Central section of a micro servo: it holds motor, gear pins and output bearing. 5,000 a year. Datum: centre of the servo's base, x towards the output, z up (mm).

- Outside 23 x 12, R1; joints at z 8 and 19.2. Four M1.2 screws pass at 21 x 10.
- Cavities to locate in: above 22 x 10.5, below 21.4 x 10.4, both R3.6. A grommet 6 wide lies under the lower joint at the +x end.
- Motor Ø12, x -5.05, face z 18.4; pilot Ø3.5, pip Ø1.4 at x -8.95; pinion Ø2.94 up to z 19.9.
- Pins Ø1.2: x -0.55 from z 18.7, x -6.1 from z 20.3. Gears stand at z 20.2 and 21.2.
- First wheel Ø7.14, bore 2.5, underside z 19.3, drops onto the front pin.
- Two wheels Ø8.97 turn above: on the rear pin, underside z 21.2, and on the front pin, underside z 22.05.
- Output x 5.75: bearing 3 x 6 x 2, top z 19.2; stop pin Ø1.5, radius 3.4, z 20.75 to 23.15, stops at ±80°.
- Potentiometer 7.6 square, R1.6, top z 16.6; legs hang at x 3.35.
- Front pin load 109 N.

The motor is as wide as the case, so its 12.04 bore breaks through both long walls. A 4 mm window on each side leaves 0.32 at its rim, between the grooves, and 0.12 in the grooves, which are 0.2 deep there. With a 3 mm window the bore would still break through the grooves' floors 0.11 beyond the window's rim and leave a feather edge. The window runs on into the bottom cup, where it is 3 wide; I ask the cup's designer to widen it to 4 too, so that the edges line up.

I mill the part from 6061-T6, from below and above: it conducts the motor's heat and needs no die. It is then anodised, and four shallow grooves are cut round it.

The rear pin stands over the motor pinion, so a bridge roofs the pinion at z 20 and carries the pin's seat. The bridge's front is cut to Ø7.6, which lets the Ø7.14 wheel drop past. Bosses of Ø2.3 deepen the pin seats to 1.5 and 0.9 and give the gears their standing faces; the front one fits inside the wheel's 2.5 bore.

The bearing rests on a 0.6 shoulder, with the potentiometer's pocket below. Two noses stop the pin at 80°. The upper lip is 1.8 high, to guide the top section. The lower lip has a 7.8 gap for the grommet.

CAD program (FreeCAD, mm):

```python
"""Middle case."""

import FreeCAD as App
import Part
from FreeCAD import Vector
from math import cos, radians, sqrt

CASE_L = 23
CASE_W = 12
CORNER_R = 1
SEAM_Z, DECK_Z = 8, 19.2  # where bottom cup, middle case and top case meet
EDGE_BREAK = 0.2
GROOVE_W, GROOVE_Z, GROOVE_PITCH, GROOVES = 0.8, 10.5, 2, 4
GROOVE_L, GROOVE_B, GROOVE_R = 22.8, 11.6, 1.7  # outline of a groove's floor; at the corners it lays the screws bare
WINDOW_W = 4  # at 3, the motor bore would leave a feather edge in the grooves
SCREW_PITCH_X, SCREW_PITCH_Y = CASE_L - 2 * CORNER_R, CASE_W - 2 * CORNER_R
SCREW_HOLE_D = 1.3
LEAD_IN, FINE_LEAD_IN, THIN_LEAD_IN = 0.3, 0.15, 0.1
MODULE = 0.3
MOTOR_PINION, WHEEL_1 = 7, 23  # teeth
PINION_1, WHEEL_2 = 8, 29
PINION_3, OUTPUT_WHEEL = 9, 33


def centres(pinion, wheel):
    return MODULE * (pinion + wheel) / 2


OUTPUT_X = 5.75
MIDDLE_X = OUTPUT_X - centres(PINION_3, OUTPUT_WHEEL)
MOTOR_X = MIDDLE_X - centres(MOTOR_PINION, WHEEL_1)
REAR_X = MIDDLE_X - centres(PINION_1, WHEEL_2)
MOTOR_D = 12
MOTOR_Z = 18.4
MOTOR_PILOT_D = 3.5
MOTOR_PIP_X = -3.9
LOWER_BEARING_OUTSIDE, LOWER_BEARING_WIDTH = 6, 2
POT_W = 7.6
POT_R = 1.6
PIN_D = 1.2
STOP_PIN_D = 1.5
STOP_R = 3.4
FIT = 0.04
GEAR_ROOM_L, GEAR_ROOM_W, ROOM_R = 22, 10.5, 3.6
PIN_PRESS = 0.012
PIN_FLOOR = 0.3
PIN_FOOT_D = PIN_D - PIN_PRESS
PIN_BOSS_D, MIDDLE_BOSS_Z, REAR_BOSS_Z = 2.3, 20.2, 21.2  # bosses that deepen the pins' seats, and that the gears stand on
BEARING_PRESS = 0.01
LIP_W, LIP_H, UPPER_LIP_H = 0.6, 0.8, 1.8  # the upper lip guides the top case before the pins reach their seats
BRIDGE_D, BRIDGE_Z, BRIDGE_ROOF_Z, BRIDGE_FRONT_D = 5.2, 21.1, 20, 7.6  # its front is cut back, so that the first wheel drops past it
PIP_HOLE_D = 1.5
STOP_ANGLE, STOP_W, STOP_Z = 80, 2.6, 22.9  # two noses on the lip end the stop pin's swing
SHOULDER_D, SHOULDER_T, POT_SEAT_DEPTH, POT_PLAY = 5.2, 0.6, 2, 0.1
WIRE_ROOM_X, WIRE_ROOM_R = 1.4, 2.9
BOARD_ROOM_L = 21.4
BOARD_ROOM_W = 10.4
WIRE_ROOM_L, WIRE_ROOM_W = BOARD_ROOM_L / 2 - LIP_W - WIRE_ROOM_X, BOARD_ROOM_W - 2 * LIP_W
RIB_X, RIB_GAP = 3, 7.8  # the lower lip starts here, and leaves this gap for the grommet
MOTOR_BORE_D = MOTOR_D + FIT
LOWER_SEAT_D = LOWER_BEARING_OUTSIDE - BEARING_PRESS
LOWER_BEARING_Z = DECK_Z - LOWER_BEARING_WIDTH
POT_Z = LOWER_BEARING_Z - SHOULDER_T
MIDDLE_PIN_Z, REAR_PIN_Z = MOTOR_Z + PIN_FLOOR, BRIDGE_ROOF_Z + PIN_FLOOR


def edges_at(part, z):
    return [e for e in part.Edges if all(abs(v.Z - z) < 1e-4 for v in e.Vertexes)]


def upright_edges(part):
    return [e for e in part.Edges if abs(e.Vertexes[0].Z - e.Vertexes[-1].Z) > 1e-4]


def rounded_box(length, width, radius, z0, z1, x=0, y=0):
    """A box from z0 to z1, centred on x and y, with rounded upright edges."""
    box = Part.makeBox(length, width, z1 - z0, Vector(x - length / 2, y - width / 2, z0))
    return box.makeFillet(radius, upright_edges(box))


def cylinder(x, d, z0, z1, y=0):
    return Part.makeCylinder(d / 2, z1 - z0, Vector(x, y, z0))


def lead_in(x, z, d, way, size=LEAD_IN):
    """The cone that breaks the mouth of a bore at height z; way is 1 if the bore runs up from there."""
    return Part.makeCone(d / 2 + size, d / 2 - size, 2 * size, Vector(x, 0, z), Vector(0, 0, way))


SCREW_PLACES = [(sx * SCREW_PITCH_X / 2, sy * SCREW_PITCH_Y / 2) for sx, sy in ((-1, -1), (1, -1), (1, 1), (-1, 1))]
GROOVE_LEVELS = [GROOVE_Z + k * GROOVE_PITCH for k in range(GROOVES)]
PIN_FEET = [(MIDDLE_X, MIDDLE_BOSS_Z, MIDDLE_PIN_Z), (REAR_X, REAR_BOSS_Z, REAR_PIN_Z)]  # x, mouth and floor


def stop_noses(top):
    """The stop pin lies against a nose's flank after STOP_ANGLE."""
    turn = radians(STOP_ANGLE)
    x = OUTPUT_X + STOP_R * cos(turn) - STOP_PIN_D / 2 - STOP_W / 2
    y0, y1 = LOWER_BEARING_OUTSIDE / 2 + FINE_LEAD_IN, GEAR_ROOM_W / 2 - LEAD_IN - FIT
    return [rounded_box(STOP_W, y1 - y0, EDGE_BREAK, DECK_Z, top, x, side * (y0 + y1) / 2) for side in (1, -1)]


def deck_room():
    """The room above the floor inside the upper lip."""
    top = DECK_Z + UPPER_LIP_H
    deck = rounded_box(GEAR_ROOM_L - 2 * LIP_W, GEAR_ROOM_W - 2 * LIP_W, ROOM_R - LIP_W, DECK_Z, top)
    for nose in stop_noses(top):
        deck = deck.cut(nose)
    roots = [
        e for e in upright_edges(deck)
        if abs(abs(e.CenterOfMass.y) - GEAR_ROOM_W / 2 + LIP_W) < 1e-4 and 0 < e.CenterOfMass.x < OUTPUT_X + 0.5
    ]
    return deck.makeFillet(0.8, roots)


def bridge():
    """A disc over the motor pinion, cut back by a circle round the middle pin; its two horns are rounded."""
    back, front = Vector(MOTOR_X, 0, DECK_Z), Vector(MIDDLE_X, 0, DECK_Z)
    back_r, front_r = BRIDGE_D / 2, BRIDGE_FRONT_D / 2
    # Centre of the rounding, which touches both circles
    a, b, d = back_r - EDGE_BREAK, front_r + EDGE_BREAK, MIDDLE_X - MOTOR_X
    u = (a**2 - b**2 + d**2) / (2 * d)
    centre = back + Vector(u, sqrt(a**2 - u**2), 0)
    to_back = (centre - back) * (1 / a)
    to_front = (front - centre) * (1 / b)
    p = centre + to_back * EDGE_BREAK
    q = centre + to_front * EDGE_BREAK
    tip = to_back + to_front
    m = centre + tip * (EDGE_BREAK / tip.Length)

    def other_side(v):
        return Vector(v.x, -v.y, v.z)

    outline = Part.Wire([
        Part.Arc(p, back - Vector(back_r, 0, 0), other_side(p)).toShape(),
        Part.Arc(other_side(p), other_side(m), other_side(q)).toShape(),
        Part.Arc(other_side(q), front - Vector(front_r, 0, 0), q).toShape(),
        Part.Arc(q, m, p).toShape(),
    ])
    return Part.Face(outline).extrude(Vector(0, 0, BRIDGE_Z - DECK_Z))


def lower_lip():
    """It locates the bottom cup at the output end; the motor locates the other end."""
    z = SEAM_Z - LIP_H
    lip = rounded_box(BOARD_ROOM_L - FIT, BOARD_ROOM_W - FIT, ROOM_R - FIT / 2, z, SEAM_Z)
    lip = lip.common(Part.makeBox(CASE_L, CASE_W, LIP_H, Vector(RIB_X, -CASE_W / 2, z)))
    lip = lip.makeChamfer(LEAD_IN, edges_at(lip, z))
    return lip.cut(Part.makeBox(CASE_L, RIB_GAP, LIP_H, Vector(RIB_X, -RIB_GAP / 2, z)))


middle = rounded_box(CASE_L, CASE_W, CORNER_R, SEAM_Z, DECK_Z)
for z in GROOVE_LEVELS:
    z0, z1 = z - GROOVE_W / 2, z + GROOVE_W / 2
    groove = Part.makeBox(CASE_L, CASE_W, GROOVE_W, Vector(-CASE_L / 2, -CASE_W / 2, z0))
    middle = middle.cut(groove.cut(rounded_box(GROOVE_L, GROOVE_B, GROOVE_R, z0, z1)))
for x, y in SCREW_PLACES:
    middle = middle.cut(cylinder(x, SCREW_HOLE_D, SEAM_Z, DECK_Z, y))

# Gear deck: lip, stop noses, the bridge over the motor pinion, and the seats of pins and bearing
upper_lip = rounded_box(GEAR_ROOM_L - FIT, GEAR_ROOM_W - FIT, ROOM_R - FIT / 2, DECK_Z, DECK_Z + UPPER_LIP_H)
upper_lip = upper_lip.makeChamfer(LEAD_IN, edges_at(upper_lip, DECK_Z + UPPER_LIP_H))
middle = middle.fuse(upper_lip.cut(deck_room())).removeSplitter()
for nose in stop_noses(STOP_Z):
    middle = middle.fuse(nose)
middle = middle.fuse(bridge()).removeSplitter()
for x, mouth, floor in PIN_FEET:
    middle = middle.fuse(cylinder(x, PIN_BOSS_D, DECK_Z, mouth)).removeSplitter()
    middle = middle.cut(cylinder(x, PIN_FOOT_D, floor, mouth))
    middle = middle.cut(lead_in(x, mouth, PIN_FOOT_D, -1, THIN_LEAD_IN))
middle = middle.cut(cylinder(OUTPUT_X, LOWER_SEAT_D, LOWER_BEARING_Z, DECK_Z))
middle = middle.cut(cylinder(OUTPUT_X, SHOULDER_D, SEAM_Z, DECK_Z))
middle = middle.cut(lead_in(OUTPUT_X, DECK_Z, LOWER_SEAT_D, -1, FINE_LEAD_IN))

# From below: lower lip, motor bore with its windows, wire room and potentiometer seat.
# The wall round the motor is too thin for a lead-in; the can's round edge serves as one
middle = middle.fuse(lower_lip()).removeSplitter()
motor_bore = cylinder(MOTOR_X, MOTOR_BORE_D, SEAM_Z, MOTOR_Z)
motor_bore.rotate(Vector(MOTOR_X, 0, 0), Vector(0, 0, 1), 90)  # the seam lies in a window
middle = middle.cut(motor_bore)
middle = middle.cut(Part.makeBox(WINDOW_W, CASE_W, MOTOR_Z - SEAM_Z, Vector(MOTOR_X - WINDOW_W / 2, -CASE_W / 2, SEAM_Z)))
middle = middle.cut(cylinder(MOTOR_X, MOTOR_PILOT_D, SEAM_Z, BRIDGE_ROOF_Z))
middle = middle.cut(cylinder(MOTOR_X + MOTOR_PIP_X, PIP_HOLE_D, MOTOR_Z, DECK_Z))
wire_room = rounded_box(
    WIRE_ROOM_L, WIRE_ROOM_W, WIRE_ROOM_R, SEAM_Z - LIP_H, POT_Z - POT_SEAT_DEPTH, WIRE_ROOM_X + WIRE_ROOM_L / 2
)
middle = middle.cut(wire_room)
middle = middle.cut(rounded_box(POT_W + POT_PLAY, POT_W + POT_PLAY, POT_R, POT_Z - POT_SEAT_DEPTH, POT_Z, OUTPUT_X))

result = middle.removeSplitter()
Part.show(result)
```
